The pinion of a small rotary air actuator runs in two ball bearings. The upper one sits in the actuator's barrel. We need the part that holds the lower one in line with it and closes the barrel from below.

All heights are from the barrel's underside. The barrel has a round opening of 23 mm on the pinion's axis, and M3 threads 6 mm deep, 16 mm to each side. The bearing is 8 × 16 × 5 mm and lies between 1 and 6 mm up; the shaft ends level with its lower face. A wave washer, 0.9 mm high when fitted, must push its outer ring upward with 20 N. The pinion's teeth begin at 10 mm. A floor plate lies 5 mm below the barrel.

One rack loads the pinion with 115 N at most, shared equally by the bearings. There is no air pressure in this space. Quantity: 300 a year.

One milled piece of 6061 does both jobs: a spigot that carries the bearing, and a flange that closes the barrel.

- **Spigot, 22.96 mm across and 6 mm high:** it has 0.04 mm of play in the opening, which lines the lower bearing up with the upper. It ends 4 mm below the teeth. Spigot and bearing seat are cut in one set-up, so they share an axis.
- **Seat, 16 mm across and 5.9 mm deep:** this holds the bearing and its washer. The fit is a sliding one, because the washer has to move the outer ring to take up the play.
- **Strength:** the bearing brings 115 / 2 = 58 N, and 3.5 mm of wall stands round it.
- **Flange, 42 × 26 × 3.5 mm:** it reaches past both threads and leaves 1.5 mm to the floor plate. The two screws are countersunk, so their heads don't use up that gap.

The model, in OpenSCAD:

```openscad
// Bearing retainer. Its origin is on the pinion's axis, 17 mm above the barrel's underside.

$fn = 96;
eps = 0.01;

SIDES = [-1, 1];
CLEAR = 3.4;  // M3
SLIP = 0.04;  // comes off a spigot that is put in by hand
EDGE = 0.4;  // broken edges
WAVE_WASHER_H = 0.9;  // fitted height
BARREL_H = 34;
PINION_ROOM = 23;
PINION_BEARING = [8, 16, 5];  // 688: the upper one is pressed against a shoulder, the lower slides on a wave washer
PINION_SEAT = 11;
PINION_WASHER_Z = -PINION_SEAT - PINION_BEARING[2] - WAVE_WASHER_H;
RETAINER = [42, 26, 3.5];
RETAINER_CORNER = 6;
RETAINER_SCREW_X = 16;

under = -BARREL_H / 2 - RETAINER[2];

// A bore with a lead-in, for a bearing, a bush or a spigot. Goes down from the origin.
module socket(d, depth) {
    translate([0, 0, -depth])
        cylinder(d = d, h = depth + eps);
    rotate_extrude()
        polygon([
            [0, -EDGE],
            [d / 2, -EDGE],
            [d / 2 + EDGE, 0],
            [d / 2 + EDGE, eps],
            [0, eps]
        ]);
}

// A screw hole through depth, with its head at the origin. Goes up.
module countersink(m, clear, depth) {
    head = 2.24 * m;
    rotate_extrude()
        polygon([
            [0, -eps],
            [head / 2, -eps],
            [head / 2, 0],
            [clear / 2, (head - clear) / 2],
            [clear / 2, depth + eps],
            [0, depth + eps]
        ]);
}

difference() {
    union() {
        translate([0, 0, under])
            linear_extrude(RETAINER[2])
                offset(r = RETAINER_CORNER)
                    square([RETAINER[0] - 2 * RETAINER_CORNER, RETAINER[1] - 2 * RETAINER_CORNER], center = true);
        translate([0, 0, -BARREL_H / 2 - eps])
            cylinder(d = PINION_ROOM - SLIP, h = BARREL_H / 2 - PINION_SEAT + eps);
    }
    translate([0, 0, -PINION_SEAT])
        socket(PINION_BEARING[1], -PINION_SEAT - PINION_WASHER_Z);
    for (s = SIDES)
        translate([s * RETAINER_SCREW_X, 0, under])
            countersink(3, CLEAR, RETAINER[2]);
}
```
